A small toy motor needs its first gear. Measure from the motor's front face along the shaft.

The shaft is 2.0 mm, knurled, and 9.5 long; a boss 6 across covers its first 1.6 mm. The pinion drives a plastic wheel with 28 teeth, module 0.5, 20 degrees, profile shift -0.3, at 9.5 mm centre distance. That wheel must turn 2.8 times slower than the motor, and its teeth lie from 2.4 to 4.4 mm. A cover closes the gear space at 7.4.

The pinion is fitted to the bare motor first, and the two then pass together through a 6.15 mm bore. It runs at 9,000 rpm with 1 mN m, and sees 3.7 mN m when the toy is held. It should be quiet. We use 200,000 a year.

A ratio of 2.8 against 28 teeth gives 10 teeth. So few would be thin at the root, so the profile is shifted out by 0.3, which matches the wheel's -0.3 and keeps the 9.5 mm distance. Full tips would measure 6.3 mm; they are cut back to 6.0 to pass the 6.15 mm bore.

It is moulded in acetal, which runs quietly against a plastic wheel. The bore is 1.96 mm, a 0.04 mm press on the knurl, with a chamfer at each end. A ring gate round the bore leaves no weld line in the 1 mm of wall between bore and tooth roots, which the press fit stretches.

The length of 3 mm covers the wheel's 2 mm face with some to spare. Stalled, a tooth takes 3.7 / 2.5 = 1.5 N. At its root that is 6 x 1.5 x 0.98 / (2 x 0.785²) = 7 MPa, far below what acetal bears.

CAD program (build123d, mm):

```python
"""Pinion. Pressed on the bare motor; its tips pass through the gear case's bore.

z = 0 is the end toward the motor, pressed on to 2.2 mm from the motor's front face; +z points away from the motor.
"""

import math
from build123d import *

DRAFT = 0.6
GRIP = 0.04
SHAFT_D = 2.0
MODULE, SHIFT, BACKLASH = 0.5, 0.3, 0.1
SMALL_Z = 10
PINION_L = 3.0
PINION_D = 6.0


def tan(degrees):
    return math.tan(math.radians(degrees))


def post(d, at, z0, z1, draft=DRAFT):
    """A round boss or hole from z0 to z1: d across at z1, and wider toward z0 by its draft."""
    plane, high = Plane((at[0], at[1], z0), z_dir=(0, 0, z1 - z0)), abs(z1 - z0)
    return Solid.make_cone(d / 2 + high * tan(draft), d / 2, high, plane) if draft else Solid.make_cylinder(d / 2, high, plane)


def teeth(z, plane=Plane.XY, tip=None):
    """Involute teeth, 20 degrees, one on the x axis. Pinions are shifted out; wheels are shifted in and take the backlash."""
    shift, thin, addendum, flare = (SHIFT, 0, 0.9, 0) if z == SMALL_Z else (-SHIFT, BACKLASH, 1.0, 0.1)
    pitch = MODULE * z / 2
    base, root, tip = pitch * math.cos(math.radians(20)), pitch + MODULE * (shift - 1.25), tip or pitch + MODULE * (shift + addendum)
    involute = lambda r: math.sqrt((r / base) ** 2 - 1) - math.acos(base / r) if r > base else 0
    half = lambda r: (math.pi / 2 + 2 * shift * tan(20)) / z - thin / (2 * pitch) + involute(pitch) - involute(r)
    at = lambda r, k, way: Vector(r, 0).rotate(Axis.Z, math.degrees(2 * math.pi * k / z + way * half(r)))
    foot = lambda k, way: at(root, k, way).rotate(Axis.Z, way * math.degrees(flare / root))
    flank, outline = (base, (base + tip) / 2, tip), []
    for k in range(z):
        outline += [Edge.make_line(foot(k, -1), at(base, k, -1)), Edge.make_three_point_arc(*(at(r, k, -1) for r in flank)),
                    Edge.make_line(at(tip, k, -1), at(tip, k, 1)),
                    Edge.make_three_point_arc(*(at(r, k, 1) for r in flank[::-1])), Edge.make_line(at(base, k, 1), foot(k, 1)),
                    Edge.make_line(foot(k, 1), foot(k + 1, -1))]
    return plane * Face(Wire(outline))


with BuildPart() as part:
    extrude(teeth(SMALL_Z, tip=PINION_D / 2), PINION_L, dir=(0, 0, 1))
    add(post(SHAFT_D - GRIP, (0, 0), 0, PINION_L, 0), mode=Mode.SUBTRACT)
    chamfer(edges().filter_by(GeomType.CIRCLE).filter_by(lambda e: e.is_closed), 0.2)

result = part.part
```
